This propeller turns clockwise, seen from above, on two of a quadcopter's four motors; 120,000 are needed a year. It may sweep 162 mm at most, and should lift 1.35 N at 8,800 rpm and 3.1 N at 13,500 rpm. It stands on a 12 mm shoulder and is driven by a stub 6 mm across, 5 mm over its flats and 6 mm high, with a left-hand M3 thread in its end for a screw whose flat head is 8.6 mm wide and 1.5 mm thick. It must not go onto the other two motors, whose stubs are 7 mm across and 4.4 mm over the flats. It flies in dry air at 0 to 40 °C.

At 13,500 rpm each blade carries about 1.55 N of lift, centred some 43 mm outside the weakest section. That section, 13 mm wide and 1.8 mm thick, sees about 15 MPa in bending, as it thins toward its edges. The blade's own pull, near 110 N, adds 6 MPa. PA6-GF30 bears this and stays stiff when thin.

The propeller is 160 mm across. The blade is widest near 21 mm radius, at about 20 mm, and its angle falls from 17° there to about 5° near the tip, as the speed rises. Edges are 0.8 mm thick, so that the mould fills. A 1.5 mm blend leads each blade into the hub.

The hub is 14 mm wide and 9.6 mm high. Its socket, 6.15 mm across and 5.15 mm over the flats, is too narrow for a 7 mm stub. The screw clamps 1.9 mm of plastic above the socket, and its head lies flush.

The part in CadQuery (millimetres):

```python
"""Propeller A."""

import math
import cadquery as cq

DRAFT = 0.6                     # degrees
PLAY = 0.2                      # the screw's head in its recess, across
HUB_D = 14
HUB_H = 9.6
HUB_WAIST = 4.2
BLADE_BLEND = 1.5
STUB_D, STUB_FLATS, STUB_H = 6, 5, 6                    # across and over the flats: neither hand fits the other's motor
CAP_D, CAP_H = 8.6, 1.5
BLADE = [(4.6, 4.2, -3.8, 6.1, 2.3, 3.8), (8, 4.2, -4.6, 6.1, 1.9, 2.4), (11.5, 5.1, -7.2, 6.2, 1.3, 1.8), (15, 6.1, -10.0, 6.2, 0.7, 1.6),
         (21, 7.1, -12.1, 6.2, 0.3, 1.4), (27, 7.5, -11.8, 6.2, 0.8, 1.3), (33, 7.4, -11.0, 6.1, 1.5, 1.3), (39, 7.2, -10.1, 6.1, 2.1, 1.2),
         (45, 6.8, -9.2, 6.0, 2.7, 1.2), (51, 6.4, -8.3, 6.0, 3.3, 1.2), (57, 5.9, -7.3, 5.9, 3.8, 1.1), (63, 5.3, -6.3, 5.9, 4.2, 1.1),
         (69, 4.6, -5.3, 5.8, 4.6, 1.0), (74, 3.9, -4.3, 5.7, 5.0, 1.0), (77, 3.2, -3.4, 5.7, 5.2, 1.0), (79, 2.2, -2.2, 5.6, 5.3, 0.9),
         (80, 1.0, -0.9, 5.5, 5.4, 0.9)]                # radius; y and z of both edges; thickness
BLADE_EDGE, BLADE_CAMBER = 0.8, 0.04                    # the edges are thick enough to fill


def lean(height, draft=DRAFT):
    return abs(height) * math.tan(math.radians(draft))


def spindle(profile):
    """A solid of revolution from (diameter, height) points."""
    outline = [(0, profile[0][1]), *[(d / 2, z) for d, z in profile], (0, profile[-1][1])]
    return cq.Workplane("YZ").polyline(outline).close().revolve(360, (0, 0, 0), (0, 1, 0))


def blade_section(r, y0, y1, z0, z1, thick):
    """An aerofoil across the blade."""
    chord = math.hypot(y1 - y0, z1 - z0)
    normal = cq.Vector(0, z1 - z0, y0 - y1).normalized()
    places = [0, 0.1, 0.3, 0.65, 1]
    mean = [cq.Vector(r, y0 + (y1 - y0) * f, z0 + (z1 - z0) * f) + normal * (4 * BLADE_CAMBER * chord * f * (1 - f)) for f in places]
    up = cq.Vector(0, 0, 1 / normal.z)
    halves = [(BLADE_EDGE + (thick - BLADE_EDGE) * f) / 2 for f in (0.15, 0.75, 1, 0.65, 0)]
    top, bottom = ([p + up * (h * side) for p, h in zip(mean, halves)] for side in (1, -1))
    return cq.Wire.assembleEdges([
        cq.Edge.makeSpline(top, parameters=places),
        cq.Edge.makeLine(top[-1], bottom[-1]),
        cq.Edge.makeSpline(bottom, parameters=places),
        cq.Edge.makeLine(bottom[0], top[0]),
    ])


# hub and blades
blade = cq.Workplane(obj=cq.Solid.makeLoft([blade_section(*row) for row in BLADE]))
piece = (
    spindle([(HUB_D - 0.15, 0), (HUB_D, HUB_WAIST), (HUB_D - 0.15, HUB_H - 1), (HUB_D - 2.2, HUB_H)])
    .union(blade)
    .union(blade.rotate((0, 0, 0), (0, 0, 1), 180))
)


def at_root(edge):
    middle = edge.positionAt(0.5)
    return edge.geomType() not in ("LINE", "CIRCLE") and math.hypot(middle.x, middle.y) < HUB_D / 2 + 0.1


piece = piece.edges().filter(at_root).fillet(BLADE_BLEND)

# the key for the motor's stub
d, flats = STUB_D + 0.15, STUB_FLATS + 0.15
key = (
    cq.Workplane("XY").circle(d / 2).extrude(STUB_H + 0.2, taper=0.5)
    .intersect(cq.Workplane("XY").rect(2 * d, flats).extrude(STUB_H + 0.2, taper=0.5))
)
piece = piece.cut(key)

# cored from below
core = cq.Sketch().rect(4, 1.5).vertices().fillet(0.6)
for y in (4.6, -4.6):
    piece = piece.cut(cq.Workplane("XY", origin=(0, y, 0)).placeSketch(core).extrude(4.5, taper=1))

# the screw's hole and the recess for its head
head_d, seat = CAP_D + PLAY, HUB_H - CAP_H
piece = piece.cut(spindle([(head_d + 2 * lean(CAP_H), HUB_H), (head_d, seat), (3.2, seat), (3.2, 0)]))

result = piece.mirror("XZ")
```
